- Closes a service opening in the side of a robot's forearm, through which a fitter plugs in a motor.
- The opening is 100 mm long and 76 high, with 14 mm corners. All positions are from its centre.
- Round it is a machined pad, 113 x 109 mm, with four M4 threads at ±44 along and ±46 up.
- A guard plate hangs in front, 7.5 mm from the pad. Nothing may touch it.
- No pressure and no load but a hand or a swinging cable.
- Dust and splashes. Opened only when the motor is changed.
- 400 a year.

With 7.5 mm in front of the pad, the screws decide the thickness. An M4 cap head is 4 mm high; on a 2 mm sheet it ends at 6, and 1.5 mm remain. A 4 mm plate would put the heads into the guard.

Nothing loads the cover, so 2 mm of 5052 aluminium is enough. It is laser-cut, left flat and powder-coated.

The plate measures 112 x 108 mm with 8 mm corners, and stays just inside the pad's edge. It overlaps the opening by 6 mm at the ends and by 16 above and below, where the screws are. Their holes are 4.5 mm. There is no gasket: metal lies on a machined face, which keeps out splashes but isn't watertight.

The part in build123d (millimetres):

```python
"""Hand hole cover."""

import math
from build123d import *

CLEAR = {3: 3.4, 4: 4.5, 5: 5.5, 6: 6.6, 8: 9, 10: 11, 12: 13.5, 16: 17.5, 20: 22, 24: 26}


def facing(way, level, u=0, v=0):
    """The plane at that level whose normal points that way; (u, v) are the other two coordinates of its origin, in the order x, y, z."""
    k, origin = "XYZ".index(way[1]), [u, v]
    origin.insert(k, level)
    normal = [(i == k) * (1 if way[0] == "+" else -1) for i in range(3)]
    return Plane(tuple(origin), x_dir=(0, 1, 0) if k == 0 else (1, 0, 0), z_dir=tuple(normal))


def grid(us, vs):
    return [(u, v) for u in us for v in vs]


def rect(u0, u1, v0, v1):
    return [(u0, v0), (u1, v0), (u1, v1), (u0, v1)]


def outline(axis, level, corners, radius=0):
    """A closed wire across an axis: a polygon with round corners, or with radius None a spline through the points."""
    points = [facing("+" + axis, level, *corner).origin for corner in corners]
    if radius is None:
        return Wire([Edge.make_spline(points, periodic=True, parameters=list(range(len(points) + 1)))])
    if not radius:
        return Wire.make_polygon(points)
    arcs = []
    radii = radius if isinstance(radius, list) else [radius] * len(points)
    for a, b, c, radius in zip(points[-1:] + points[:-1], points, points[1:] + points[:1], radii):
        back, ahead = (a - b).normalized(), (c - b).normalized()
        half = math.acos(back.dot(ahead)) / 2
        leg, crown = radius / math.tan(half), radius / math.sin(half) - radius
        arcs.append((b + back * leg, b + (back + ahead).normalized() * crown, b + ahead * leg))
    return Wire([edge for arc, after in zip(arcs, arcs[1:] + arcs[:1])
                 for edge in (Edge.make_three_point_arc(*arc), Edge.make_line(arc[2], after[0]))])


def plate(corners, radius=0, holes=(), level=0):
    """The sketch of a flat piece; holes: (diameter, places)."""
    with BuildSketch(Plane.XY.offset(level)) as flat:
        add(Face(outline("Z", 0, corners, radius)))
        for diameter, spots in holes:
            with Locations(*spots):
                Circle(diameter / 2, mode=Mode.SUBTRACT)
    return flat.sketch


HAND_COVER_T = 2
HAND_COVER = rect(-56, 56, -54, 54)
HAND_COVER_SCREWS = grid([-44, 44], [-46, 46])

with BuildPart() as cover:
    extrude(plate(HAND_COVER, 8, [(CLEAR[4], HAND_COVER_SCREWS)]), HAND_COVER_T)

result = cover.part
```
